Motors leave our works with an open power connector, and its pins and thread need cover until the cable is fitted. Design that cover, one for each of 30,000 motors a year.

The connector is a round threaded shell, 28.6 mm across, that stands 19 mm above its square flange. Take the flange's top as zero. Four screw heads, 5.6 mm across, sit on the flange at the corners of a 27 mm square. The cover may rise 44 mm from there. The pins end below the shell's rim.

It goes on by hand, must stay on through transport, and comes off by hand without tools. After that it is thrown away or kept, so it should cost next to nothing.

A cap that grips by its own stretch needs no thread and no second piece, so it is moulded in soft TPE in one shot.

Its inside is 27.9 mm across, 2.5 % under the shell. The mouth opens to 29 mm over the first 1.5 mm, so it finds the shell easily. The wall is about 1.6 mm, thin enough to stretch by hand.

Outside it is 31 mm across at the foot. The shell stretches it to about 31.6 mm there, which passes the screw heads with 0.5 mm to spare and lets the cap sit down on the flange. It is 26.5 mm high, plus a pip of 2.5 mm on the crown, well under the 44 mm allowed. Over the pins, the roof inside stays more than 5 mm above the level of the shell's rim. Half a degree of draft and a 6 mm radius round the crown help it out of the mould.

The model, in build123d:

```python
"""Power cap."""

import math
from build123d import *

DRAFT = 1
POWER_SHELL_D = 28.6
POWER_COVER = (31, 26.5, 6, 2.5)  # across, high, edge radius, pip


def lean(depth, angle=DRAFT):
    return depth * math.tan(math.radians(angle))


def outline(corners, plane=Plane.XZ):
    """A face through corners (a, b) or (a, b, radius); in XZ it is the half section of a round piece."""
    area = sum(p[0] * q[1] - q[0] * p[1] for p, q in zip(corners, [*corners[1:], corners[0]]))
    with BuildSketch(plane) as sketch:
        Polygon(*[p[:2] for p in (corners if area > 0 else corners[::-1])], align=None)
        for a, b, radius in (p for p in corners if len(p) == 3):
            fillet(sketch.vertices().sort_by_distance((a, b, 0))[0], radius)
    return sketch.sketch


def room(path):
    """The half section of what lies between a bore's path and the axis."""
    return outline([(0, path[0][1]), *path, (0, path[-1][1])])


def cover_outside(sizes):
    d, high, edge, pip = sizes
    return [(d / 2, 0), (d / 2 - lean(high, 0.5), high - 0.5, edge), (pip + 1, high, 2), (0.7, high + pip, 1), (0.2, high + pip)]


def cover_inside(shell, sizes):
    d, high, edge, _ = sizes
    r = 0.975 * shell / 2
    wall = d / 2 - r
    return [(shell / 2 + 0.2, 0), (r, 1.5), (r - lean(high, 0.5), high - wall - 0.4, edge - wall), (0.6, high - wall + 0.2)]


shell = POWER_SHELL_D
sizes = POWER_COVER

with BuildPart() as cap:
    revolve(room(cover_outside(sizes)), Axis.Z)
    revolve(room(cover_inside(shell, sizes)), Axis.Z, mode=Mode.SUBTRACT)

result = cap.part
```
